Once a switch has been hung on its busbars, this part must spring out under the lowest bar to stop the unit lifting off, and a finger must be able to draw it back from the front, also between neighbouring units. From the bars' front face and the unit's middle (x right, y rearward, z up), that bar's lower edge lies at z -59.5, -62.5, -67.5, -72.5 or -77.5, depending on its width; the part slides fore and aft by up to 6.5 mm in a rear plate whose front face is at y -26, pushed by a 5 mm coil spring that is seated at y -16.5 on a post at x 7.65, z -70.7, whose tip reaches back to y -9.5. A screw boss takes x 0.8 to 7.2, z -64.5 to -58.1, and the finger can reach the part near x 20, z -51, about 80 mm in front of the bars. On its way there the part passes through a slot in the housing's floor, x 18.65 to 21.45, z -54.65 to -46.85. A cover shuts in front of it, whose inner walls then reach back to y -91.3; the part must stay clear of them over its whole travel.

Five bar widths need five stops, so the nose is a staircase: each step lies 0.3 mm below one of the edges and stands 1.2 mm further back than the last. A wide bar pushes the higher steps in, and the first free step springs out below it. All steps together are 6 mm deep, within the 6.5 mm of travel.

Latch and pull rod are one moulding in PA6-GF30, so nothing needs joining. Above z -66 the body narrows to x 8.8 and beyond, which clears the screw boss. A flange of 1.5 mm stops it on the plate's front face. A pocket in the body goes over the post and takes the spring.

The rod runs forward to y -84 and has a notch for the fingertip, 13 mm long. Above the notch it keeps about 5 mm², so a 10 N pull, acting about 3.3 mm below its middle, gives some 16 MPa with the bending. The 1.2 mm overlap is small, and its hold is to be tested.

The part in OpenSCAD (millimetres):

```openscad
// Busbar latch. Each step catches under a bar of one width. With the cover open, a finger in the rod's notch draws it back.

$fn = 96;
eps = 0.01;

DRAFT = 0.5;
HALF_W = 26;
HALF_H = 97;
BAR_PITCH = 60;
BAR_TOP = 12.5;
BAR_WIDTHS = [12, 15, 20, 25, 30];
BAR_TOPS = [BAR_TOP + BAR_PITCH, BAR_TOP, BAR_TOP - BAR_PITCH];
HOOK_Y = 22.5;
PLATE_F = -26;
TOWER_Y = -0.5;
LATCH_X = [3.2, 13];
LATCH_Z = [-80.5, -50];
LATCH_NECK = [8.8, -66];
LATCH_STEP = 1.2;
LATCH_FLANGE = 1.5;
LATCH_TAB = [18.5, -58];
LATCH_TAB_Y = -4.5;
LATCH_TAB_CHAMFER = 1.5;
LATCH_POST = [7.65, -70.7];
LATCH_FLOOR = 0.5;
ROD = [18.8, 21.3, -54.5, -47];  // the latch's pull rod, under the cover
ROD_END = -84;
ROD_NOTCH = [-82, -69, -56.5, -50.5];

function box(u0, u1, v0, v1) = [[u0, v0], [u1, v0], [u1, v1], [u0, v1]];

// Unit normal of the edge from a to b, to the inside of a counterclockwise outline
function inward(a, b) = [a.y - b.y, b.x - a.x] / norm(b - a);

// Moves the sides of a square-cornered, counterclockwise outline inwards by t
function inset(outline, t) =
    let (n = len(outline))
    [for (i = [0 : n - 1])
        let (a = outline[(i + n - 1) % n], p = outline[i], b = outline[(i + 1) % n])
        p + t * (inward(a, p) + inward(p, b))];

// Outline (x, z), drafted from y0 to y1: it narrows on its way.
module rib(y0, y1, outline, lean = DRAFT) {
    n = len(outline);
    polyhedron(
        points = [for (y = [min(y0, y1), max(y0, y1)])
            for (p = inset(outline, abs(y - y0) * tan(lean))) [p.x, y, p.y]],
        faces = concat(
            [[for (i = [n - 1 : -1 : 0]) i]],
            [[for (i = [0 : n - 1]) n + i]],
            [for (i = [0 : n - 1]) let (j = (i + 1) % n) [i, j, n + j, n + i]]
        )
    );
}

// Drafted pocket, open at y0 and narrowing towards +y
module pocket(y0, y1, outline) {
    rib(y0 - eps, y1, inset(outline, -eps * tan(DRAFT)));
}

// Extrudes a profile (y, z) along x.
module across(x0, x1) {
    translate([x0, 0, 0]) rotate([90, 0, 90]) linear_extrude(x1 - x0) children();
}

steps = [for (width = BAR_WIDTHS) BAR_TOPS[2] - width - 0.3];
nose = [for (k = [0 : len(steps) - 1]) for (j = [k, k + 1]) [j * LATCH_STEP, steps[k]]];
flange = PLATE_F - LATCH_FLANGE;
x0 = LATCH_X[0];
x1 = LATCH_X[1];

latch_outline = [
    [x0, LATCH_Z[0]], [x1, LATCH_Z[0]],
    [x1, LATCH_TAB[1]], LATCH_TAB,
    [LATCH_TAB[0], LATCH_Z[1]], [LATCH_NECK[0], LATCH_Z[1]],
    LATCH_NECK, [x0, LATCH_NECK[1]]
];
flange_outline = [
    [x0, LATCH_Z[0] - LATCH_FLANGE], [x1, LATCH_Z[0] - LATCH_FLANGE],
    [x1, LATCH_TAB[1]], LATCH_TAB,
    [LATCH_TAB[0], ROD[2]], [ROD[1], ROD[2]],
    [ROD[1], ROD[3]], [LATCH_NECK[0], ROD[3]],
    LATCH_NECK, [x0, LATCH_NECK[1]]
];

module tab_chamfer() {
    c = LATCH_TAB_CHAMFER;
    z = LATCH_TAB[1] + (LATCH_TAB_Y - PLATE_F) * tan(DRAFT);
    low = z - c * tan(DRAFT) - eps;
    across(x1 + 1, HALF_W)
        polygon([
            [LATCH_TAB_Y + eps, z + c + eps],
            [LATCH_TAB_Y - c - eps, low],
            [LATCH_TAB_Y + eps, low]
        ]);
}

module stepped_body() {
    difference() {
        rib(PLATE_F, len(steps) * LATCH_STEP, latch_outline);
        across(0, HALF_W)
            polygon(concat([[0, 0]], nose, [[HOOK_Y, steps[len(steps) - 1]], [HOOK_Y, 0]]));
        rib(LATCH_TAB_Y, HOOK_Y, box(x1 + 1, HALF_W, -HALF_H, 0), lean = 0);
        rib(TOWER_Y - 0.5, HOOK_Y, box(0, HALF_W, LATCH_TAB[1] - 0.5, 0), lean = 0);
        tab_chamfer();
    }
}

module latch() {
    difference() {
        union() {
            stepped_body();
            rib(PLATE_F, flange, flange_outline, lean = 0);
            // Pull rod
            rib(flange, ROD_END, box(ROD[0], ROD[1], ROD[2], ROD[3]));
        }
        for (p = [[LATCH_FLOOR, LATCH_POST[1] - 3.2, LATCH_POST[1] + 3.2], [3, -79, -75.4]])
            pocket(flange, p[0], box(x0 + 1.4, x1 - 1.4, p[1], p[2]));
        pocket(flange, LATCH_TAB_Y - 1.5,
            box(LATCH_NECK[0] + 1.3, LATCH_TAB[0] - 1.5, LATCH_TAB[1] + 1.5, LATCH_Z[1] - 1.5));
        across(0, HALF_W)
            offset(r = 1) offset(delta = -1)
                polygon(box(ROD_NOTCH[0], ROD_NOTCH[1], ROD_NOTCH[2], ROD_NOTCH[3]));
    }
}

latch();
```
